Below a servo's output gear, a slim shaft steadies the gear and turns the position sensor. Measured in mm from the gear's underside, it is held in a 1.465 bore that is free up to 3.9 above; below, it passes through a loose pinion with a 1.51 bore, runs in an oil-filled bronze bush of 1.5 bore from 4.1 to 6.1, and drives a potentiometer made for a 1.5 D-shaft, 1.2 over the flat, whose key lies 7.4 to 9.0 down. At stall the bush pushes sideways with 30 N. The output swings up to 90° each way, and 100,000 servos a year take one each.

The bush's 30 N acts 5.1 mm below the gear, so the spindle bends by 153 N mm where it leaves its seat. At 1.49 mm diameter that is about 470 MPa, too much for soft rod and reasonable for hardened shaft steel.

It is a plain round bar, so I cut it from hardened rod and grind it. Grinding gives the running fit in the bush and the 0.025 mm press in the gear from one diameter, with no step to weaken it.

The length is 13 mm: 3.5 mm sits in the gear, and 9.5 mm hangs below to reach past the potentiometer's key. The flat is ground over the lowest 3.2 mm, to 1.2 mm across. It ends 0.2 mm below the bush, so the bush runs on a full round surface. Both ends have 0.3 mm chamfers, one to start the press and one to find the bores on the way down.

CAD program (CadQuery, mm):

```python
"""Output spindle. Its upper end is pressed into the output gear; the flat at its lower end turns the potentiometer.
Heights count up from its lower end; the gear's underside lies at z = 9.5."""

import cadquery as cq

LEAD_IN = 0.3
BUSH_BORE = 1.5
SPINDLE_D = BUSH_BORE - 0.01  # f7
SPINDLE_LONG = 13
SPINDLE_FLAT = 1.2
FLAT_LONG = 3.2

flat = (
    cq.Workplane("XY")
    .box(SPINDLE_D, SPINDLE_D, FLAT_LONG, centered=(False, True, False))
    .translate((SPINDLE_FLAT - SPINDLE_D / 2, 0, 0))
)

spindle = (
    cq.Workplane("XY")
    .circle(SPINDLE_D / 2)
    .extrude(SPINDLE_LONG)
    .edges("%CIRCLE")
    .chamfer(LEAD_IN)
    .cut(flat)
)

result = spindle
```
